Both ends of a pick robot's forearm need a fitting that joins the tube to a pivot pin. Measured from the pin's axis, along the forearm's line:
- The carbon tube, 60 outside and 56 inside, starts at 74 mm.
- The pin is 24.98 in diameter and slides in by hand. A spacer 31 in diameter presses on each side, on faces 15 mm from the middle plane; both must stay centred before the pin is in.
- The bearing stops on either side leave at least 42 mm between them.
- At the elbow, the forearm folds to 40° from the upper arm. The arm is solid from 36 mm behind the pin, and its lower edge there lies 22 mm below the pin's centre.
- Load: 1.1 kN along the forearm, either way.
- Dry, dusty hall. 240 a year.

When the elbow folds to 40°, the arm's corner comes within 36 sin 40° − 22 cos 40° = 6 mm of the forearm's line. A neck as thick as the tube, 30 mm to that side, would strike it. So the neck is cranked to the outer side and rises only 2 mm past the line, until 43 mm from the pin; it clears the corner down to 35°.

What remains is a solid section of about 36 × 37. Its centre lies 16.5 off the line, which gives 1,100 N × 16.5 mm = 18 N m and, with the direct load, about 3 MPa.

The piece is 7075 bar, turned for the plug and taper, then milled. The eye is 36 wide, which leaves 3 mm to each bearing stop. Recesses 31.3 in diameter and 3 deep hold the spacers centred. The plug is 55.8 in diameter and 40 long, bored to 50 to save mass.

The model, in FreeCAD:

```python
"""Forearm end. Its neck is cranked outward, so that the elbow folds to 35 degrees."""

import math
import FreeCAD as App
import Part
from FreeCAD import Vector

LEAD_IN = 0.5
BOND = 0.2  # glue gap on the diameter
B6005 = (25, 47, 12, 32)
PLUG_L = 40
COLLAR_D = 31
SPACER_SEAT = 3
FOREARM_D, FOREARM_WALL, END_L, END_BORE = 60, 2, 74, 50
END_HALF, END_EYE, END_RAMP, END_BACK, END_THROAT, END_BLANK = 18, 22, 54, 35, 2, 76


def polar(radius, degrees):
    return Vector(radius * math.cos(math.radians(degrees)), radius * math.sin(math.radians(degrees)), 0)


def arc(centre, radius, start, end):
    """An arc in XY between two angles in degrees."""
    return Part.Arc(*[centre + polar(radius, a) for a in (start, (start + end) / 2, end)]).toShape()


def spun(section):
    """Turns a section of (radius, z) about Z."""
    points = [Vector(r, 0, z) for r, z in section]
    return Part.Face(Part.makePolygon(points + points[:1])).revolve(Vector(0, 0, 0), Vector(0, 0, 1), 360)


END_PLUG = FOREARM_D - 2 * FOREARM_WALL - BOND
# (diameter, x) round the turned blank
END_SECTION = [(0, -END_EYE - 2), (END_BLANK, -END_EYE - 2), (END_BLANK, 31), (FOREARM_D, END_L - 4), (FOREARM_D, END_L), (END_PLUG, END_L),
               (END_PLUG, END_L + PLUG_L - LEAD_IN), (END_PLUG - 2 * LEAD_IN, END_L + PLUG_L),
               (END_BORE, END_L + PLUG_L), (END_BORE, END_L + 2), (0, END_L + 2)]


def side_outline():
    """The side view: a band round the eye and the heel, with the neck behind the throat."""
    eye, heel = Vector(0, 0, 0), Vector(12, 9 - END_BACK, 0)
    band = math.degrees(math.atan2(heel.y, heel.x) - math.acos((END_EYE - 9) / heel.Length))

    # fillets of 10 at both ends of the throat
    rise = math.degrees(math.asin((END_THROAT + 10) / (END_EYE + 10)))
    front = polar(END_EYE + 10, rise)
    rear = Vector(47 - 10 * math.tan(math.radians(22.5)), END_THROAT + 10, 0)

    neck = Part.makePolygon([
        Vector(12, -END_BACK, 0),
        Vector(END_L + PLUG_L, -END_BACK, 0),
        Vector(END_L + PLUG_L, END_BACK, 0),
        Vector(END_L + 6, END_BACK, 0),
        rear + polar(10, 315),
    ])
    return Part.Wire(neck.Edges + [
        arc(rear, 10, 315, 270),
        Part.makeLine(rear + polar(10, 270), front + polar(10, 270)),
        arc(front, 10, 270, 180 + rise),
        arc(eye, END_EYE, rise, band + 360),
        Part.makeLine(eye + polar(END_EYE, band), heel + polar(9, band)),
        arc(heel, 9, band, -90),
    ])


def flatten(shape, half, ramp):
    """Cuts two flats that run out at 45 degrees."""
    for side in (1, -1):
        corners = [(-50, half), (ramp, half), (ramp + 25, half + 25), (-50, half + 25)]
        points = [Vector(x, -50, side * z) for x, z in corners]
        flat = Part.Face(Part.makePolygon(points + points[:1]))
        shape = shape.cut(flat.extrude(Vector(0, 100, 0)))
    return shape


points = [Vector(x, d / 2, 0) for d, x in END_SECTION]
end = Part.Face(Part.makePolygon(points + points[:1])).revolve(Vector(0, 0, 0), Vector(1, 0, 0), 360)

side = Part.Face(side_outline())
side.translate(Vector(0, 0, -END_BLANK))
end = end.common(side.extrude(Vector(0, 0, 2 * END_BLANK)))
end = flatten(end, END_HALF, END_RAMP)

# the pin bore, with a seat at each flat
seat_r = (COLLAR_D + 0.3) / 2  # centres a spacer until the pin is in
pin_r = B6005[0] / 2
floor = END_HALF - SPACER_SEAT
upper = [(0, END_HALF), (seat_r + LEAD_IN, END_HALF), (seat_r, END_HALF - LEAD_IN), (seat_r, floor),
         (pin_r + LEAD_IN, floor), (pin_r, floor - LEAD_IN)]
lower = [(r, -z) for r, z in reversed(upper)]
end = end.cut(spun(upper + lower))

result = end
Part.show(result)
```
